Design the side member of a stacker's load leg. Each leg has two, and a truck has two legs, so 1,200 a year. Datum: x rearward from the fork face, z up from the floor.

Between the pair sits a roller bogie 93 wide over its links, which needs half a millimetre each side. It rocks on a 20 mm pin at x = −670, z = 40. The pin must not turn in the leg. Each member takes 3.5 kN upward there. The fork comes down over the leg, with its ribs 73 either side of the leg's middle and its underside at z = 75.

The pair is joined by 94 x 10 plates, top and bottom, from x = −568 to −40, and by a solid block from there to the housing wall at x = 200. A 40 mm thick nose plate closes the front at x = −780, its top at z = 70. Keep 20 clear of the floor.

Between the bogie and the fork's ribs there are 26 mm for each side of the leg. A 20 mm S355 plate, standing on edge, uses that and leaves 6 mm to the rib. It is 50 deep, from z = 20 to 70, so the fork clears it by 5.

Around the bogie the pair works alone: 7 kN over 102 mm is 0.71 kN·m, or 43 MPa. At x = −40 the moment is 4.4 kN·m, but there the plates help and the stress is 93 MPa.

The profile is laser-cut, 980 long, so that it reaches the housing wall in one piece. The 20 mm pivot bore is reamed after welding, in line through both bars, because welding would pull separately finished holes apart. An M6 hole from the underside takes a set screw that stops the pin turning. At the front the lower edge rises to z = 30 to meet the nose plate.

The model, in FreeCAD:

```python
"""Leg bar, drawn lying flat: x is the brief's x, y the height above the floor, z the plate's thickness."""

import FreeCAD as App
import Part
from FreeCAD import Vector

BASE_LOW, BASE_TOP = 20, 70
LEG_BAR_T = 20
LEG_END = -780
LEG_NOSE_T = 40
BOGIE_X = -670
ROLLER_D = 80
AXLE_D = 20
WALL_X = 200


def outline(*points):
    """A closed polygon's face in the XY plane."""
    corners = [Vector(x, y, 0) for x, y in points]
    return Part.Face(Part.makePolygon(corners + corners[:1]))


def rod(diameter, start, end):
    way = Vector(*end) - Vector(*start)
    return Part.makeCylinder(diameter / 2, way.Length, Vector(*start), way)


bar = outline(
    (WALL_X, BASE_LOW),
    (WALL_X, BASE_TOP),
    (LEG_END, BASE_TOP),
    (LEG_END, BASE_TOP - LEG_NOSE_T),
    (LEG_END + 40, BASE_LOW),
).extrude(Vector(0, 0, LEG_BAR_T))

# the corner between the nose and the underside
corner = Vector(LEG_END + 40, BASE_LOW, LEG_BAR_T / 2)
bar = bar.makeFillet(100, [e for e in bar.Edges if e.CenterOfMass.distanceToPoint(corner) < 0.01])

bar = bar.cut(rod(AXLE_D, (BOGIE_X, ROLLER_D / 2, 0), (BOGIE_X, ROLLER_D / 2, LEG_BAR_T)))
bar = bar.cut(rod(6, (BOGIE_X, ROLLER_D / 2, LEG_BAR_T / 2), (BOGIE_X, BASE_LOW, LEG_BAR_T / 2)))  # set screw

result = bar
Part.show(result)
```
